A motor turns the belt roller of a harvesting robot through this shaft. Quantity: one a year.

Datum: the roller's middle, on the axis; the motor is on the positive side.

- Roller: plastic, from -76 to +76, with an 8.1 mm bore. A 3 mm pin at +71 crosses roller and shaft.
- Bearings: two flange bearings with 8 mm bores. Their balls are 108 mm from the datum, and their inner rings end at ±117.5, each with a set screw at ±115.
- Coupling: 8 mm bore, from +119 to +149, with a set screw at +124. The motor's own shaft fills it from +135.
- Torque: 3 N m at peak.
- The belt pulls sideways on the roller with 100 N.
- Wet, with plant sap. The shaft must slide out for service.

The weak point is the pin hole. The bearing's 50 N acts 37 mm away, which bends the shaft there with 1.85 N m. A 3 mm hole leaves a section modulus of about 18 mm³, so that is 101 MPa. The 3 N m of torque adds 44 MPa of shear, and together they make 126 MPa. Stainless 303 yields at about 240 MPa, resists sap and turns well, but the bending reverses at each turn of the shaft. The edge of the hole raises it about 1.9 times, to 190 MPa, and machined 303 endures only about 200 MPa, less when wet. So in 303 the shaft would have no margin against fatigue and might crack at the pin. It is therefore made of stainless 17-4 PH, condition H1150: machined, it endures about 350 MPa, 1.8 times the 190, and it resists sap as well. Wet takes some of that margin too. The bar is bought in that condition, so the shaft needs no hardening; it turns more slowly than 303, which hardly counts for one shaft a year.

One diameter runs from end to end, 7.98 mm. With at least 0.02 mm less than the bores, the shaft slides through bearings, roller and coupling, and the set screws and pin fix it. If it were round under the set screws, it might not slide out again: they can raise burrs higher than the 0.01 mm of play all round. So a flat 0.5 mm deep and 6 mm long lies under each screw, at -115, +115 and +124, and keeps the burrs below the round. The bearings' two flats are turned 35 degrees from the coupling's, as their screws are, so that the key passes the bearings' bolts. All three lie outside the balls, where the belt doesn't bend the shaft. On a round shaft the coupling's screw would have to hold 3 / 0.004 = 750 N at peak. The flat helps it, but its hold must still be tested.

It runs from -120 to +133, 253 mm in all. The plain end stands 2.5 mm out of its bearing. The other end goes 14 mm into the coupling, past the set screw, and stops 2 mm short of the motor's shaft. Both ends have 0.5 mm chamfers.

CAD program (build123d, mm):

```python
"""Drive shaft, of stainless steel 17-4 PH, condition H1150."""

from build123d import *

THICK_T = 6
CROSS_PIN_D = 3
SHAFT_PLAY = 0.02
DRIVE_SHAFT_D = 8
DRIVE_PIN_X = 71
DRIVE_SHAFT_ENDS = (-120, 133)
FLAT_L, FLAT_DEPTH = 6, 0.5
SET_FLATS = {-115: 35, 115: 35, 124: 0}  # under each set screw: its place along the shaft, and its angle from the pin
SWEEP_D = 8
SWEEP_HALF = 108
SWEEP_ARM_X = 72
GEAR_X = 79
GEAR_W = 7
GEAR_HUB_L = 7
X = Vector(1, 0, 0)
Z = Vector(0, 0, 1)


def rod(d, start, way, length):
    """A cylinder from a point along a direction: a boss to add or a hole to take away."""
    return Solid.make_cylinder(d / 2, length, Plane(origin=start, z_dir=way))


SWEEP_PINS = [-SWEEP_ARM_X - THICK_T / 2, SWEEP_ARM_X + THICK_T / 2, GEAR_X + GEAR_W + GEAR_HUB_L / 2]
PINNED_SHAFTS = {"Sweeper shaft": (SWEEP_D, (-SWEEP_HALF, SWEEP_HALF), SWEEP_PINS), "Drive shaft": (DRIVE_SHAFT_D, DRIVE_SHAFT_ENDS, [DRIVE_PIN_X])}
name = "Drive shaft"

d, (start, end), pins = PINNED_SHAFTS[name]
with BuildPart() as p:
    add(rod(d - SHAFT_PLAY, (0, 0, start), Z, end - start))
    chamfer(p.edges().filter_by(GeomType.CIRCLE), 0.5)
    add([rod(CROSS_PIN_D, (-d, 0, z), X, 2 * d) for z in pins], mode=Mode.SUBTRACT)
    floor = (d - SHAFT_PLAY) / 2 - FLAT_DEPTH
    add([Rot(0, 0, angle) * Solid.make_box(d, 2 * d, FLAT_L, Plane(origin=(floor, -d, z - FLAT_L / 2))) for z, angle in SET_FLATS.items()], mode=Mode.SUBTRACT)  # keep the screws' burrs below the round

result = p.part
```
